The auger clutch lever of an orchard machine pivots at the back of its hood. We need the piece that carries the pivot and the lever's end stop; 300 a year.

Datum is the pivot, seen from behind. The piece is welded to the rear face of an 8 mm steel hoop, which spans from 15 mm below to 36 mm above the pivot and has clearance holes where screws pass. A 2 mm sheet panel lies against the same face, with an opening from 27 mm left to 76 mm right and up to 37 mm above, open at the bottom. The lever is a 30 mm wide flat bar that must swing clear of the panel.

The pivot is a shoulder screw with an M10 thread. The bar points level to the left when engaged and must stop after 132 degrees, over the top, against the 16 mm head of an M10 cap screw. A user may pull 200 N at 409 mm from the pivot.

Two threads and a spacer are wanted in one place, so I make a single block of 10 mm S235 plate, laser-cut, drilled and tapped. The thickness gives each M10 a full diameter of thread. It also stands 8 mm proud of the panel, so the bar swings clear of the sheet.

The stop's position follows from the lever. At 132 degrees the bar points up to the right, and its lower edge is 15 mm from its centreline. With the 8 mm radius of the screw head added, and contact 44 mm along the bar, the screw belongs 46.5 mm right of the pivot and 17.3 mm above it. A pull of 200 N at 409 mm then puts 1.9 kN on the screw.

The outline runs from 13 mm left to 72 mm right and from 15 mm below to 34 mm above. It passes through the panel's opening and sits wholly on the hoop for welding.

CAD program (build123d, mm):

```python
"""Pivot pad."""

import math
from build123d import *

def polar(radius, angle, centre=(0, 0)):
    return centre[0] + radius * math.cos(math.radians(angle)), centre[1] + radius * math.sin(math.radians(angle))


FOOT_T = 10
TOOL_OFF, BAR_HALF = 132, 15  # the link to the clutch passes dead centre at 121 degrees, so the lever stays out at 132
BAR_STOP = polar(BAR_HALF + 8.03, 90 - TOOL_OFF, polar(44, 180 - TOOL_OFF))  # the head of an M10 screw


def outline(points, radius=0):
    face = Face(Wire.make_polygon(points))
    if face.normal_at().Z < 0:
        face = Face(Wire.make_polygon(points[::-1]))
    return face.fillet_2d(radius, face.vertices()) if radius else face


def between(x, y, radius=0):
    return outline([(x[0], y[0]), (x[1], y[0]), (x[1], y[1]), (x[0], y[1])], radius)


def pierce(diameter, points):
    add([Face(Wire.make_circle(diameter / 2, Plane((*p, 0)))) for p in points], mode=Mode.SUBTRACT)


def plate(face, thickness, *holes):
    """A flat piece with round holes, given as (diameter, centres)."""
    with BuildPart() as piece:
        with BuildSketch():
            add(face)
            for diameter, centres in holes:
                pierce(diameter, centres)
        extrude(amount=thickness)
    return piece.part


result = plate(between((-13, 72), (-15, 34), 3), FOOT_T, (10, [(0, 0), BAR_STOP]))
```
